A wheel hub on an indoor robot needs a closure that holds the outer rings of its bearings and keeps lint and mop water out. The 42 mm bearing lies flush with the hub's 60 mm face, which has four M3 threads on a 51 mm circle; a 25 × 32 × 4 mm lip seal must sit round the 25 mm shaft, and a 58 mm flange turns with the shaft 5.5 mm in front of the hub's face. Side forces on the wheel reach 300 N, and the yearly need is 400.

Everything must fit in the 5.5 mm between the hub and the turning flange. The cap is 4.5 mm thick, which leaves 1 mm of running room and holds the 4 mm seal with 0.5 mm to spare. The flange passes right over the screws, so their heads are countersunk flush.

The 32 mm bore grips the seal. The ring of metal from there to 42 mm presses on the bearing's outer ring and stays clear of the inner one. At 300 N each of the four M3 screws takes 75 N.

The part is round and flat, so it is turned from 6061 bar and parted off, and a jig places the four holes. Anodising protects it from mop water. Small chamfers lead the seal in and break the outer edge.

The model, in CadQuery:

```python
"""Hub cap."""

import cadquery as cq

CLEAR = {3: 3.4, 4: 4.5, 5: 5.5, 6: 6.6, 8: 9, 10: 11}
LEAD_IN = 0.5
HUB_D = 60
CAP_T, CAP_PCD, SEAL = 4.5, 51, (25, 32, 4)

cap = (
    cq.Workplane("XY")
    .circle(HUB_D / 2)
    .circle(SEAL[1] / 2)
    .extrude(CAP_T)
    .faces(">Z")
    .edges()
    .chamfer(LEAD_IN)
)

# For ISO 10642 heads.
cap = (
    cap.faces(">Z")
    .workplane(origin=(0, 0, CAP_T))
    .polarArray(CAP_PCD / 2, 0, 360, 4)
    .cskHole(CLEAR[3], 2.24 * 3, 90)
)

result = cap
```
